Two hot-swap power supplies slide into the rear of a rack switch, side by side. This part guides them and holds their latches. One stands left of each supply, so 6,000 are needed a year.

Datum: x = 0 is the guiding plane, 0.3 mm left of the supply; y runs from the switch's front, z from the floor's underside.
- Floor top at z 1, cover underside at z 42, inner face of the rear wall at y 472.
- The supply fills y 253 to 473 and z 1.1 to 41.1. The next supply's guiding plane is at x −11.9, and the same part must guide that one too.
- The supply's sprung barb reaches 1.5 mm past x = 0, at y 455 to 461 and z 6.6 to 10.6. Its square rear face must catch.
- M3 thread for a screw through the rear wall at x −5.6, z 26.
- M3 threads for cover screws at x −5.6, y 276 and 442, needed only between the two supplies.
- Tool money is short.

One wall has to guide a supply on each side, with 11.9 mm between them. A channel does this in a single sheet: the web's face guides the right-hand supply, and the edge of the lower flange, 11.9 mm wide, guides the left-hand one at its foot. The upper flange overlaps that supply by only 0.1 mm, so higher up the rear tab, equally wide, has to guide it. A flat plate would need a second part.

It is 1 mm DC01 steel, laser cut and bent, since 6,000 a year can do without a die. The lower flange is spot welded to the floor. The upper one has 4.2 mm holes for the cover's clinch nuts, which only the wall between the supplies gets. A tab 12 mm high, bent at the rear, takes the screw through the rear wall.

The latch window is 8.6 x 6 mm. Its rear edge lies 0.6 mm behind the barb's square face, so the barb drops in freely and the supply can shift only that far. The web starts at y 270 and so guides 200 mm of the supply's length.

CAD program (OpenSCAD, mm):

```openscad
// Bay wall. Its web's outer face, x = 0, guides a supply and has the window for its latch.

$fn = 96;
eps = 0.01;

D = 473;
H = 43;
T = 1;    // sheet
R = 0.5;  // inside bend radius
BEND = T + R;
PLAY = 0.3;
DECK = H - T;
NUT_HOLE = 4.2;
PSU_W = 50.5;
PSU_XS = [339.25, 402.25];
PSU_Z = T + 0.1;
BAY = PSU_W / 2 + PLAY;
BAY_WALL_Y = 270;
BAY_WALL_W = PSU_XS[1] - PSU_XS[0] - 2 * BAY;
BAY_SCREW_X = -5.6;
BAY_SCREW_YS = [276, 442];
BAY_SCREW_Z = 26;
BARB_Y = -12;
BARB_Z = 7.5;

end = D - T - BEND - T / 2;

// Rectangle with both right corners rounded
module round_right(xs, ys, r) {
    hull() {
        translate([xs[0], ys[0]])
            square([xs[1] - r - xs[0], ys[1] - ys[0]]);
        for (y = [ys[0] + r, ys[1] - r])
            translate([xs[1] - r, y])
                circle(r);
    }
}

// Rectangle with only its top right corner rounded
module round_top_right(xs, ys, r) {
    size = [xs[1] - xs[0], ys[1] - ys[0]];
    translate([xs[0], ys[0]])
        hull() {
            square([size[0] - r, size[1]]);
            square([size[0], size[1] - r]);
            translate(size - [r, r])
                circle(r);
        }
}

// Web with its two long flanges
module channel() {
    translate([0, end, 0])
        rotate([90, 0, 0])
            linear_extrude(end - BAY_WALL_Y)
                difference() {
                    round_right([-BAY_WALL_W, 0], [T, DECK], BEND);
                    round_right([-BAY_WALL_W - eps, -T], [2 * T, DECK - T], R);
                }
}

// Screw tab, bent from the end of the web
module tab() {
    translate([0, 0, BAY_SCREW_Z])
        linear_extrude(12, center = true)
            difference() {
                round_top_right([-BAY_WALL_W, 0], [end - T, D - T], BEND);
                round_top_right([-BAY_WALL_W - eps, -T], [end - T - eps, D - 2 * T], R);
            }
}

module latch_window() {
    translate([-T - eps, D + BARB_Y - 8, PSU_Z + BARB_Z - 6 / 2])
        cube([T + 2 * eps, 8 + 2 * PLAY, 6]);
}

module nut_hole() {
    translate([0, 0, -eps])
        cylinder(h = T + 2 * eps, d = NUT_HOLE);
}

module deck_holes() {
    for (y = BAY_SCREW_YS)
        translate([BAY_SCREW_X, y, DECK - T])
            nut_hole();
}

module tab_hole() {
    translate([BAY_SCREW_X, D - T, BAY_SCREW_Z])
        rotate([90, 0, 0])
            nut_hole();
}

difference() {
    union() {
        channel();
        tab();
    }
    latch_window();
    deck_holes();
    tab_hole();
}
```
